A splined shaft, pressed into a steel hub from the front against a step, must not creep forward again under about 150 N of oil thrust. Its 24 mm spline tips stand out behind the hub's flat rear face and have a groove there, 22.8 mm across its floor and 1.3 mm wide, starting level with that face. The hub's mating spline opens the face out to 24.1 mm. A thrust bearing with a 30 mm bore lies round the spot, and another shaft's shoulder turns 3 mm behind the face. The fastener goes on from the rear at assembly; 300,000 a year.

The load is small and the groove is given, so an open ring of spring steel is enough. It is coiled from flat wire and hardened.

Its inner edge sits on the groove's 22.8 mm floor, and it is 1.2 mm thick, which leaves 0.1 mm of play. At 1.5 mm wide it reaches 25.8 mm across. That gives it 0.85 mm of flat hub face outside the spline to bear on, and still clears the bearing's bore by 2.1 mm a side.

To go over the 24 mm tips it must open by 0.6 mm in radius. That adds about 610 MPa of bending (210,000 × 0.75 × (1/12.15 − 1/12.75)), which hardened spring steel takes. A 20° gap leaves about 4 mm between the ends for a tool.

The part in OpenSCAD (millimetres):

```openscad
// Shaft snap ring. It lies on the hub's face at z = 0; its gap is centred 180 / SLOTS = 22.5 degrees round from X, though any angle does.

$fn = 96;

SLOTS = 8;
RING_GAP = 20;
SHAFT_RING = [11.4, 1.5, 1.2];

r = SHAFT_RING[0];
width = SHAFT_RING[1];
t = SHAFT_RING[2];

module snap() {
    rotate([0, 0, 180 / SLOTS + RING_GAP / 2])
        rotate_extrude(angle = 360 - RING_GAP)
            translate([r, 0])
                square([width, t]);
}

snap();
```
